- Keeps clippings and stones off a V belt under a mower deck.
- Datum: deck underside, on the centreline; x forward, z up.
- Pulleys: 100 mm diameter at x 25; 69 mm at x −200, which slides 12 mm either way. The lowest bolt head is at z −54.
- A 50 mm cutter hub turns at x 25 and passes down through the guard. The cutter bar, 278 × 86 mm, is screwed on under it.
- Stiffening ring on the deck: radius 125.5 about x 25, with a hole of radius 80, down to z −4.8.
- Four generator bolt heads under the deck, 18 mm across and 4.6 deep, at x −255 and −145, y ±55. They slide with the small pulley.
- Fixing: four M6 holes in the deck at x −245 and −125, y ±86.
- Nuts on the cutter pass at z −68.
- Wet grass, stones, washing. It comes off for belt changes.
- 500 a year.

The height is nearly fixed: bolt heads reach 54 mm down and the cutter's nuts pass at 68. A pan 59 mm deep in 1.9 mm steel leaves about 3 mm inside and 9 outside.

It is one laser-cut blank, folded into a tray 358 × 140 mm. That clears the large pulley by 18 mm at the sides, and the small one at the end of its slide by nearly 20.

The stiffening ring starts at x −100, so the two bolting flanges end at x −110. Elsewhere the rim stops 6 mm below the deck, which passes 1.2 mm under the ring and 1.4 mm under the generator's bolt heads. A rim 10 mm down would let in stones that the drains can't pass, behind the ring and again inside its hole, under which the front and side walls run. Four screws at the rear hold the pan.

A 56 mm hole gives the hub 3 mm all round. The cutter bar doesn't pass it, so for a belt change the bar comes off first. What gets in must get out, so the floor has six 6 mm drains. The walls stop 6 mm short of each corner, so the folds don't meet. That leaves the corners open by 5.8 mm; at 8 mm they would be open by 8.6, again too wide for the drains.

Some stones can still get in and not leave by the drains: flat chips that slip over the rim edgeways, and stones of nearly 7 mm where that slot meets the two rear corners. They are tipped out when the pan is off for a belt change.

The part in build123d (millimetres):

```python
"""Belt guard. Keeps clippings and stones off belt and pulleys. Origin on the deck's underside, at x = 0"""

import math
from itertools import pairwise
from build123d import *

COVER_T = 1.52
THIN = 1.9
SHEET = 3.04
PLATE = 4.76
RADIUS = {COVER_T: 2, THIN: 2, SHEET: 3.5, PLATE: 5}  # inside radius of the folds; flanges end short of each other at corners
CLEAR = {3: 3.4, 4: 4.5, 5: 5.5, 6: 6.6, 8: 9, 10: 11, 12: 13}
SIDES = (1, -1)  # left, right
DRAIN = 6
ENGINE_X = 25
BELT_GUARD_X = (-268, 90)
BELT_GUARD_W = 140
BELT_GUARD_DEPTH = 59
BELT_GUARD_BOLT_X = (-245, -125)
BELT_GUARD_BOLT_Y = 86
BELT_GUARD_BOLTS = [(x, side * BELT_GUARD_BOLT_Y) for x in BELT_GUARD_BOLT_X for side in SIDES]
BELT_GUARD_DRAINS = [(x, side * 50) for x in (-240, -90, 65) for side in SIDES]
BLADE_HUB_D = 50


def outline(points):
    """A flat face through corners (x, y) or (x, y, radius)."""
    corners, edges, ends = [Vector(p[0], p[1]) for p in points], [], []
    for k, point in enumerate(points):
        here = corners[k]
        if len(point) == 2:
            ends.append((here, here))
            continue
        back, ahead = (corners[k - 1] - here).normalized(), (corners[(k + 1) % len(points)] - here).normalized()
        half = math.acos(back.dot(ahead)) / 2
        reach, crown = point[2] / math.tan(half), point[2] / math.sin(half) - point[2]
        ends.append((here + back * reach, here + ahead * reach))
        edges.append(Edge.make_three_point_arc(ends[-1][0], here + (back + ahead).normalized() * crown, ends[-1][1]))
    edges += [Edge.make_line(a[1], b[0]) for a, b in pairwise(ends + ends[:1]) if (a[1] - b[0]).length > 1e-6]
    face = Face(Wire.combine(edges)[0])
    return face if face.normal_at().Z > 0 else -face


def folded(points, t, radius=RADIUS):
    """The section of a folded sheet: points run along one face, and the metal lies to their left."""
    line = [Vector(p) for p in points]
    left = [Vector(a.Y - b.Y, b.X - a.X).normalized() for a, b in pairwise(line)]
    near, far = [points[0]], [tuple(line[0] + left[0] * t)[:2]]
    for corner, (a, b) in zip(line[1:], pairwise(left)):
        outside, across = a.cross(b).Z > 0, corner + (a + b) * t / (1 + a.dot(b))
        near.append((corner.X, corner.Y, radius[t] + t * outside))
        far.append((across.X, across.Y, radius[t] + t * (not outside)))
    return outline([*near, points[-1], tuple(line[-1] + left[-1] * t)[:2], *far[::-1]])


def rod(start, end, d, mode=Mode.ADD):
    run = Vector(end) - Vector(start)
    add(Solid.make_cylinder(d / 2, run.length, Plane(start, z_dir=run)), mode=mode)


def bore(start, end, d):
    rod(start, end, d, Mode.SUBTRACT)


(rear, front), half, floor, rim, back = BELT_GUARD_X, BELT_GUARD_W / 2, -BELT_GUARD_DEPTH, -6, 6  # the rim just passes under the ring and the generator's bolt heads
with BuildPart() as pan:
    extrude(Plane.YZ.offset(rear + back) * folded([(-half, rim), (-half, floor), (half, floor), (half, rim)], THIN), front - rear - 2 * back)
    extrude(Plane.XZ * folded([(rear, rim), (rear, floor), (front, floor), (front, rim)], THIN), half - back, both=True)
    for side in SIDES:
        flange = [(side * half, rim - 2), (side * half, -THIN), (side * (BELT_GUARD_BOLT_Y + 10), -THIN)]
        extrude(Plane.YZ.offset(rear + back) * folded(flange[::side], THIN), BELT_GUARD_BOLT_X[1] + 15 - rear - back)
    with Locations(BELT_GUARD_BOLTS):
        Hole(CLEAR[6] / 2, 2 * THIN)
    bore((ENGINE_X, 0, floor), (ENGINE_X, 0, floor + THIN), BLADE_HUB_D + 6)
    with Locations([(x, y, floor) for x, y in BELT_GUARD_DRAINS]):
        Hole(DRAIN / 2, 2 * THIN)

result = pan.part
```
